- A propeller that turns clockwise, seen from above, on a 114 g toy drone with four rotors.
- Lift: 0.28 N at 3,350 rpm in hover, 0.6 N at 4,850 rpm. The drive gives 3.8 mN m steadily and 7.7 at peak.
- Datum: top of the drive sleeve, on the rotor axis. The sleeve reaches 14.9 down. It is 3.8 across with two flats 3.0 apart at its top, and widens downward by 0.6° a side. A hole in its top takes a 1.4 mm thread-forming screw with a 2.7 mm head.
- Below: a motor tower, top 8.6 under the datum, from 7 to 21 mm off the axis. A bearing neck lies 15 under the datum.
- The next rotor's axis is 170 mm away.
- The drone's body reaches under the blade tips of a front rotor, from 63 mm off the axis. Its highest point there is 6 under the datum.
- It will hit walls and fingers, and customers replace it themselves.
- Two per drone: 200,000 a year, plus spares.

Hover power falls with diameter, so I go to 140 mm, which leaves 30 mm to an equal neighbour. Ideal power for 0.28 N is then about 0.77 W. The blades are widest, 23 mm in plan, at a third of their radius. Their angle falls from 29° there to 16° at 58 mm, as the speed along the blade rises. They clear the motor tower by more than 2 mm, and the body under their tips by about 8.

Polypropylene bends in a crash where a stiffer plastic would snap. The blades are about 0.7 mm thick, which keeps them light, so they strike a finger with less energy. But square edges, however thin, would have sharp corners that move at up to 36 m/s and can cut. So both edges of each blade are fully round, to a radius of about 0.3 mm, and the tips are rounded to 0.25 mm.

A long hub reaches 14.4 mm down the sleeve, so a knock does not rock it. It is cored out to four ribs, which avoids a thick lump round the sleeve that would sink in moulding. The flange round the screw's recess stays solid, up to 2.4 mm thick, and may sink a little; nothing fits against it there. The two wide ribs bear on the flats and take the torque. A 1.2 mm web rests on the sleeve's top under the single screw, whose head lies in a recess.

The model, in CadQuery:

```python
"""Propeller B. The origin lies on the rotor's axis, 39 below the top of the drive sleeve; z points up."""

import math
import cadquery as cq

PP_WALL = 0.7
DRAFT = math.tan(math.radians(0.6))
SMALL_SCREW = 1.4
SLEEVE_TOP = 39
SLEEVE_D = 3.8
SLEEVE_FLATS = 3
HUB_TOP, HUB_LOW, HUB_D, HUB_WEB = 45, 24.6, 6.7, 1.2
HUB_CORE, HUB_RIB = 5, 1.8
HUB_FLANGE, HUB_FLANGE_H, HUB_CROWN = (12.5, 9.6), 2.4, (8.6, 0.6)
BLADE = [(2.5, 2.4, -0.7, -2.6, -1.7), (7, 4.2, -0.5, -5.2, -3.3), (12, 5.9, -0.3, -8.8, -8.2), (18, 7.8, -0.2, -12.8, -11.9), (23, 8.8, -0.2, -14.2, -12.8),
         (30, 8.8, -0.3, -13.2, -11.5), (45, 7.1, -0.9, -10.3, -8), (58, 5.7, -1.5, -7.9, -5.5), (66, 4.8, -1.9, -6.3, -4.2), (69, 3.6, -2.1, -4.8, -3.6), (70, 2, -2.3, -3, -3.2)]
CAMBER = 0.1
TIP_ROUND = 0.25  # square tips and edges would cut a finger


def rib(length, width, root, tip):
    """A drafted block along z; the sizes hold at its tip."""
    grow = 2 * DRAFT * abs(tip - root)
    return (
        cq.Workplane("XY", origin=(0, 0, root))
        .rect(length + grow, width + grow)
        .workplane(offset=tip - root)
        .rect(length, width)
        .loft(ruled=True)
    )


def peg(root, tip, d, draft=DRAFT):
    """A drafted boss or core pin along z; d holds at its tip."""
    height = abs(tip - root)
    return cq.Workplane(
        cq.Solid.makeCone(d / 2 + draft * height, d / 2, height, cq.Vector(0, 0, root), cq.Vector(0, 0, tip - root))
    )


def sleeve_form(play, low):
    """Round, with two flats that drive the propeller, so that its screw carries no torque."""
    return peg(low, SLEEVE_TOP, SLEEVE_D + 2 * play).intersect(rib(8, SLEEVE_FLATS + 2 * play, low, SLEEVE_TOP))


def blade_rows(count=22):
    """Rows at steps that shrink toward the tip, on smooth curves through BLADE, which never overshoot it."""
    steps = [math.hypot(b[0] - a[0], b[3] - a[3]) for a, b in zip(BLADE, BLADE[1:])]
    rates = [[(v - u) / h for u, v in zip(a, b)] for a, b, h in zip(BLADE, BLADE[1:], steps)]
    slopes = [rates[0], *([2 * p * q / (p + q) if p * q > 0 else 0 for p, q in zip(a, b)] for a, b in zip(rates, rates[1:])), rates[-1]]
    starts, rows = [sum(steps[:k]) for k in range(len(steps))], []
    for i in range(count):
        s = sum(steps) * math.sin(1.25 * i / (count - 1)) / math.sin(1.25)
        k = sum(start <= s for start in starts) - 1
        t, h = (s - starts[k]) / steps[k], steps[k]
        rows.append([(1 + 2 * t) * (1 - t) ** 2 * a + t * (1 - t) ** 2 * h * p + t * t * (3 - 2 * t) * b + t * t * (t - 1) * h * q
                     for a, b, p, q in zip(BLADE[k], BLADE[k + 1], slopes[k], slopes[k + 1])])
    return rows


def blade_arc(row, depth):
    """Leading edge, crown and trailing edge of a blade's section, at a fraction of its thickness under the top."""
    r, y0, z0, y1, z1 = row
    lead, trail = cq.Vector(r, y0, HUB_TOP + z0), cq.Vector(r, y1, HUB_TOP + z1)
    normal, rise = cq.Vector(0, z1 - z0, y0 - y1), math.atan2(z0 - z1, y0 - y1)
    thick = PP_WALL * depth
    down = lambda angle: cq.Vector(0, 0, thick / math.cos(angle))
    crown = (lead + trail) * 0.5 + normal * CAMBER
    return lead - down(rise - 3.5 * CAMBER), crown - down(rise) * (1.04 + 0.3 * (1 - r / BLADE[-1][0]) ** 5), trail - down(rise + 2 * CAMBER)


def blade_section(row, inset=0.0):
    """A blade's section, drawn in by inset. Each edge is a full round that reaches as far as a square one would."""
    top, under = (cq.Edge.makeThreePointArc(*blade_arc(row, depth)) for depth in (inset / PP_WALL, 1 - inset / PP_WALL))
    rounds = []
    for end in (0, 1):
        high, low = (arc.positionAt(abs(end - inset / arc.Length())) for arc in (top, under))
        drop = low - high
        lean = top.tangentAt(end).dot(drop) * (1 - 2 * end)
        over, below = (drop.Length + lean) / 2, (drop.Length - lean) / 2  # from the square corners to where the round begins
        rounds.append((
            top.positionAt(abs(end - (inset + over) / top.Length())),
            high + drop * (over / drop.Length),
            under.positionAt(abs(end - (inset + below) / under.Length())),
        ))
    lead, trail = rounds
    return cq.Wire.assembleEdges([
        cq.Edge.makeThreePointArc(lead[0], top.positionAt(0.5), trail[0]),
        cq.Edge.makeThreePointArc(*trail),
        cq.Edge.makeThreePointArc(trail[2], under.positionAt(0.5), lead[2]),
        cq.Edge.makeThreePointArc(*lead[::-1]),
    ])


def make_propeller_a():
    """Turns anticlockwise, seen from above."""
    rows = blade_rows()
    sections = [blade_section(row) for row in rows[:-1]]
    before, last = rows[-2:]
    for angle in (0, 30, 60, 90):  # round the tip
        back = TIP_ROUND * (1 - math.sin(math.radians(angle))) / (last[0] - before[0])
        sections.append(blade_section([b + (a - b) * back for a, b in zip(before, last)], TIP_ROUND * (1 - math.cos(math.radians(angle)))))
    blade = cq.Workplane(cq.Solid.makeLoft(sections))
    propeller = (
        cq.Workplane("XY", origin=(0, 0, HUB_TOP - HUB_FLANGE_H))
        .slot2D(*HUB_FLANGE, 20)
        .extrude(HUB_FLANGE_H - HUB_CROWN[1] + 0.2)
        .faces(">Z")
        .edges()
        .fillet(0.4)
        .union(peg(HUB_TOP - HUB_CROWN[1], HUB_TOP, HUB_CROWN[0] - 0.6, 0.5))
        .union(peg(HUB_TOP - 1, HUB_LOW, HUB_D))
        .union(blade)
        .union(blade.rotate((0, 0, 0), (0, 0, 1), 180))
        .cut(peg(HUB_TOP + 1, SLEEVE_TOP + HUB_WEB, 4.7))
    )
    # The hub is cored out to four ribs, of which the two wide ones lie on the sleeve's flats
    core = peg(HUB_LOW, SLEEVE_TOP, HUB_CORE)
    for length, width in ((2 * HUB_D, PP_WALL), (HUB_RIB, 2 * HUB_D)):
        core = core.cut(rib(length, width, SLEEVE_TOP, HUB_LOW))
    screw_hole = (
        cq.Workplane("XY", origin=(0, 0, SLEEVE_TOP - 1))
        .circle((SMALL_SCREW + 0.2) / 2)
        .extrude(HUB_TOP - SLEEVE_TOP + 1)
    )
    return propeller.cut(core).cut(sleeve_form(0.05, HUB_LOW - 1)).cut(screw_hole)


def make_propeller_b():
    return make_propeller_a().mirror("XZ")


result = make_propeller_b()
```
